Work out the field winding for a 12 V alternator rotor. It sits on a nylon spool with a barrel of radius 23.7, flanges 25.0 apart and a flange radius of 36.6. Nothing may stand above the flanges, as steel claws pass close over them.

Through the brushes it gets 13 V. At 20 °C it must give at least 1,800 ampere-turns and draw no more than 6.5 A. It will run at up to 160 °C and 12,000 rpm, with bursts to 18,000. Both ends of the wire leave at the same flange. We build 100,000 rotors a year, with one winding each.

At a fixed voltage, ampere-turns depend on the wire's section and the mean turn, here 189 mm long. Copper of 0.7 mm would give only about 1,540. Copper of 0.8 gives 2,000.

The number of turns then sets the current. Over its enamel the wire is 0.9, wound at a pitch of 0.91. Fourteen layers come to radius 36.44, just inside the flanges. Each has 26 turns, with a pitch and a half left for the climb to the next layer. That makes 364 turns, 69 m and 2.36 ohm, so 5.5 A. An even number of layers brings both ends out at one flange.

The wire is wound in layers under tension, and varnish then locks it. Spinning stresses the outer copper by about 8,960 x 46² = 19 MPa at 12,000 rpm and 43 MPa in a burst, so the turns largely carry themselves. At 160 °C the field falls to about 1,300 ampere-turns.

CAD program (CadQuery, mm):

```python
"""Field coil. The outer layer is drawn as 27 rings, since a cut at the climb meets the wire of its 26 turns 27 times; the inner layers are one ring"""

import cadquery as cq

wire_d, wire_pitch, turns = 0.9, 0.91, 26
coil_in_r, layers = 23.7, 14
coil_r, coil_w = coil_in_r + layers * wire_pitch, (turns + 1.5) * wire_pitch
bobbin_fillet = 0.4

outer_r = coil_r - wire_pitch / 2
profile = (
    cq.Sketch()
    .push([((coil_in_r + outer_r) / 2, 0)])
    .rect(outer_r - coil_in_r, coil_w)
    .reset()
    .vertices()
    .fillet(bobbin_fillet)
    .reset()
    .push([(outer_r, (i - turns / 2) * wire_pitch) for i in range(turns + 1)])
    .circle(wire_d / 2)
    .reset()
    .clean()
)

result = cq.Workplane("XZ").placeSketch(profile).revolve(360, (0, 0, 0), (0, 1, 0))
```
